A loudspeaker behind the side wall of a hotel robot plays into a rounded, hollow housing on that wall. Sound leaves through an opening in the housing's side wall, which needs a neat cover that keeps fingers and pens out.

- Datum: the axis of the housing's round end, at its foot; z points outward from the robot, y up.
- The wall is a half circle of 54 mm radius below y = 0 and runs straight up from there. It leans inward by 7° as z grows.
- The opening is in the wall's left side as you face the housing, at negative x. Seen square to the straight wall, it runs from y −39 to 21 and z 15 to 24, with 3 mm corners.
- The cover sits on the wall's outside and stands less than 2 mm proud.
- At least half of the opening stays open, with no gap wider than 4 mm.
- Wiped daily with hotel cleaner.
- 4,000 a year.

The cover has to follow a wall that is partly round, partly straight and leaning, so I mould it to that shape in ABS. It is a curved strip about 1.4 mm thick, with an inner face that matches the wall and leaves 0.05 mm for the bond.

Its outline runs 3 mm past the opening on every side, 66 × 15 mm with 6 mm corners. That border is the bonding surface and hides the opening's edge.

Twelve slots, 3 mm wide and 9 mm long, run outward from the robot. They lie one above the other at a pitch of 4.5 mm, with 1.5 mm bars between them. Seen square on, they open about 300 of the opening's 530 mm². All slots run in one direction instead of square to the curve, so the mould needs no slides.

The part in CadQuery (millimetres):

```python
"""Left grille."""

import math
import cadquery as cq

BOND = 0.1
RIM_SLOPE = 10
POD_R = 54
POD_TOP = 84
POD_H = 32
POD_DRAFT = 7
GRILLE_Y, GRILLE_Z, GRILLE_R = (-42, 24), (12, 27), 6


def tan(degrees):
    return math.tan(math.radians(degrees))


def pod_outline(radius, top):
    """The housing's outline: a U, round end down, with a top edge that slopes by 10 degrees."""
    rise = radius * tan(RIM_SLOPE)
    return (
        cq.Workplane("XY")
        .moveTo(-radius, 0)
        .threePointArc((0, -radius), (radius, 0))
        .lineTo(radius, top + rise)
        .lineTo(-radius, top - rise)
        .close()
    )


def grille_zone():
    return (
        cq.Workplane("YZ", origin=(-20, sum(GRILLE_Y) / 2, sum(GRILLE_Z) / 2))
        .rect(*[high - low for low, high in (GRILLE_Y, GRILLE_Z)])
        .extrude(-80)
        .edges("|X")
        .fillet(GRILLE_R)
    )


def make_left_grille():
    slots = (  # sound slots
        cq.Workplane("YZ", origin=(0, sum(GRILLE_Y) / 2, sum(GRILLE_Z) / 2))
        .rarray(4.5, 1, 12, 1)
        .slot2D(9, 3, 90)
        .extrude(-80)
    )
    return (
        pod_outline(POD_R + 1.5, POD_TOP)
        .extrude(POD_H, taper=POD_DRAFT)
        .cut(pod_outline(POD_R + BOND / 2, POD_TOP + 5).extrude(POD_H, taper=POD_DRAFT))
        .intersect(grille_zone())
        .cut(slots)
    )


result = make_left_grille()
```
